In the foot of a robot a round cable bundle, 49 mm thick and about 3 kg per metre, rolls round the vertical axis as the robot turns. Its upper strand runs on a radius of 386 mm. Between 62° and 180° it passes over cast lugs and a box wall with hard edges, all topping out at one level. Please design what it slides on there.

Take that level as zero and the turning axis as centre. M8 threads wait at radius 421 mm, 66°, and at radius 358 mm, 86° and 174°. From about 100° to 160° there is little underneath. A turning guard passes 18 mm above zero at radius 343 to 346. Stay outside radius 344, where a stop works, and inside the drum's lining at 430. It runs dry, with some oil mist. We need 1,500 a year.

The cables slide here for the robot's whole life with no lubricant, so the surface must be slippery and soft to their sleeve. That points to acetal. A flat part can be laser cut from sheet with no tooling.

It is a ring sector from radius 345 mm out to 429.5 mm at 60° and 426 mm at 185°, which puts the 386 mm track near its middle. It runs from 60° to 185°, past the hard edges at both ends, and its corners are rounded to 25 mm in plan. The bundle slides across the upper edges at 60° and 185°, and square ones would chafe its sleeve. So the upper edge has a 5 mm radius. After the laser, a router with a guide bearing cuts it all round in one pass.

The thickness is 10 mm. Over the open stretch of some 450 mm the bundle's 0.03 N/mm bends it by about 0.8 mm, and 8 mm remain under the guard. Two 9 mm holes and a slot take the screws, which have 24 mm washers. They lie near the edges, where the round bundle has already lifted clear of the surface. The rounded edge just reaches the hole at 66°, where some six tenths of the washer still rest on the flat. That washer reaches out to radius 433 mm. It clears the drum's wall by 2 mm, as there is no lining between 60° and 120°.

At 30 °C above the temperature at fitting, acetal outgrows the casting by some 1.9 mm over the 631 mm between the outermost screws. Round holes would give only 1 mm, and the tray would bow. So at 174° there is a slot, 9 mm wide and 12 mm long, that points to the hole at 66° and gives 2 mm each way. Its screw is set in the middle, left just free to slide, and locked with adhesive.

The same warmth moves the outer edge near 180° outward by 1.8 mm, and play in the holes adds some 0.7 mm. At radius 429.5 mm the lining would be only 0.5 mm away. So the outer edge draws in evenly toward 185°, and at 180° it has 3.9 mm for those 2.5 mm. A radius of 426 mm throughout would leave only 0.5 mm of wall outside the hole at 66°.

The part in build123d (millimetres):

```python
"""Loop tray."""

import math
from build123d import *

CLEAR = {3: 3.4, 4: 4.5, 5: 5.5, 6: 6.6, 8: 9, 10: 11, 12: 13.5, 16: 17.5, 20: 22, 24: 25}


def polar(r, angle):
    return r * math.cos(math.radians(angle)), r * math.sin(math.radians(angle))


LEVER_ANGLE = 130
TRAY_R, TRAY_ANGLES, TRAY_T = (345, 429.5, 426), (60, 185), 10  # the cable loop's upper strand glides on it. Radii: inner, outer at the first angle, outer at the last
TRAY_EDGE, TRAY_SLOT_L = 5, 12  # radius along the top, which spares the cables' sleeve; slot in which the warm tray grows
TRAY_BOLTS = [polar(421, 66), *(polar(358, LEVER_ANGLE + a) for a in (-44, 44))]

(inner, outer, far_outer), (first, last) = TRAY_R, TRAY_ANGLES
(x0, y0), _, (x1, y1) = TRAY_BOLTS
slot_angle = math.degrees(math.atan2(y1 - y0, x1 - x0))  # along the line between the outermost screws
with BuildPart() as tray:
    with BuildSketch() as plan:
        with BuildLine():
            arcs = [CenterArc((0, 0), inner, first, last - first),
                    ThreePointArc(polar(outer, first), polar((outer + far_outer) / 2, (first + last) / 2), polar(far_outer, last))]
            for end in (0, 1):
                Line(arcs[0] @ end, arcs[1] @ end)
        make_face()
        fillet(plan.vertices(), 25)
    extrude(amount=TRAY_T)
    fillet(tray.faces().sort_by(Axis.Z)[-1].edges(), TRAY_EDGE)
    with BuildSketch():
        with Locations(*TRAY_BOLTS[:2]):
            Circle(CLEAR[8] / 2)
        with Locations(TRAY_BOLTS[2]):
            SlotOverall(TRAY_SLOT_L, CLEAR[8], rotation=slot_angle)
    extrude(amount=2 * TRAY_T, both=True, mode=Mode.SUBTRACT)

result = tray.part
```
